A tabletop robot arm picks up stirrers: round rods of 10 mm, lying level, up to 50 g. Its gripper has two claws. This one has no drive of its own and is turned by gear teeth on its partner. Datum: this claw's M4 pivot, x toward the partner.

- The partner's pivot is at x = 15.5. Its teeth have module 1.25, 12 to the full circle, 20° pressure angle and profile shift 0.2, with one tooth on the line of centres when shut.
- Both claws open by about 25°.
- The partner's jaw has crests 29, 32, 35 and 38 mm below its pivot, 1.2 mm deep, reaching 8.25 mm from its pivot toward this claw.
- The rod sits 33.5 mm below the pivots and must not slip down, although the open jaws lean apart.
- Up to 16 N at the teeth.
- Yearly need 300.

The rod's seat shapes this jaw. Around a 10 mm rod each claw leans out by roughly 8°, which tends to squeeze the rod downward, so it has to rest on crests.

Crests that filled all the partner's grooves would put one right behind the rod, and the rod would balance on it. That middle crest is left out. The two that remain are 6 mm apart, and a 10 mm rod rests on both without touching the floor of the notch: it sinks in 1.0 mm of the 1.2 mm. With the partner's two nearest crests, four lines hold it. When shut, the jaws interlock with 0.2 mm between them.

Five gear teeth cover the 25° of motion, set half a pitch off so that a gap meets the partner's tooth. At 16 N a tooth root 1.86 mm wide sees about 15 MPa in 5 mm acrylic. The whole claw is laser-cut, with a 4.2 mm pivot hole.

The part in CadQuery (millimetres):

```python
"""Idle claw."""

import cadquery as cq
from math import acos, cos, degrees, pi, radians, sin, tan

THICK = 5
M4_HOLE = 4.2
CLAW_PLAY = 0.2
CLAW_SPAN, CLAW_LENGTH, CLAW_W, CLAW_BOW, JAW_PITCH, JAW_DEPTH = 15.5, 38, 8, 1, 3, 1.2
MODULE, TEETH, SHIFT, BACKLASH, PRESSURE_ANGLE = 1.25, 12, 0.2, 0.1, 20


def polar(radius, angle):
    return radius * cos(radians(angle)), radius * sin(radians(angle))


def claw_outline(first_tooth, crests):
    """Finger, serrated jaw and five involute teeth, about the pivot; +x points to the other claw. Crests are counted in half pitches from the tip."""
    pitch_r, slope = MODULE * TEETH / 2, radians(PRESSURE_ANGLE)
    base_r, root_r, tip_r = pitch_r * cos(slope), pitch_r - MODULE * (1.25 - SHIFT), pitch_r + MODULE * (0.92 + SHIFT)
    thickness = MODULE * (pi / 2 + 2 * SHIFT * tan(slope)) - BACKLASH

    def flank(radius, side):
        roll = acos(base_r / radius)
        return polar(radius, side * degrees(thickness / 2 / pitch_r + tan(slope) - slope - tan(roll) + roll))

    tooth = (
        cq.Workplane("XY")
        .lineTo(*flank(base_r, -1))
        .threePointArc(flank(CLAW_SPAN / 2, -1), flank(tip_r, -1))
        .lineTo(*flank(tip_r, 1))
        .threePointArc(flank(CLAW_SPAN / 2, 1), flank(base_r, 1))
        .close()
        .extrude(THICK)
    )
    face, inner, outer = (CLAW_SPAN - CLAW_PLAY) / 2, CLAW_W / 2, -CLAW_W / 2
    jaw = [(face + (JAW_DEPTH if k in crests else -JAW_DEPTH) / 2, k * JAW_PITCH / 2 - CLAW_LENGTH) for k in range(7)]
    knuckle, tip = (outer - CLAW_BOW, -23), (inner - CLAW_BOW, -CLAW_LENGTH)
    corner = (inner - CLAW_BOW, jaw[-1][1])
    claw = (
        cq.Workplane("XY")
        .polyline([tip, *jaw, corner, (inner, 0), (outer, 0), (outer, -8), knuckle])
        .radiusArc(tip, -20)
        .close()
        .extrude(THICK)
        .union(cq.Workplane("XY").circle(root_r).extrude(THICK))
        .edges("|Z")
        .edges(cq.selectors.NearestToPointSelector((*corner, THICK / 2)))
        .fillet(1.5)
    )
    for k in range(5):
        claw = claw.union(tooth.rotate((0, 0, 0), (0, 0, 1), first_tooth + k * 360 / TEETH))
    return claw


# The jaw's middle tooth is left out: the notch faces the other jaw's middle groove, and a round rod seats between four crests
claw = claw_outline(-180 / TEETH, (1, 5)).cut(cq.Workplane("XY").circle(M4_HOLE / 2).extrude(THICK))

result = claw
```
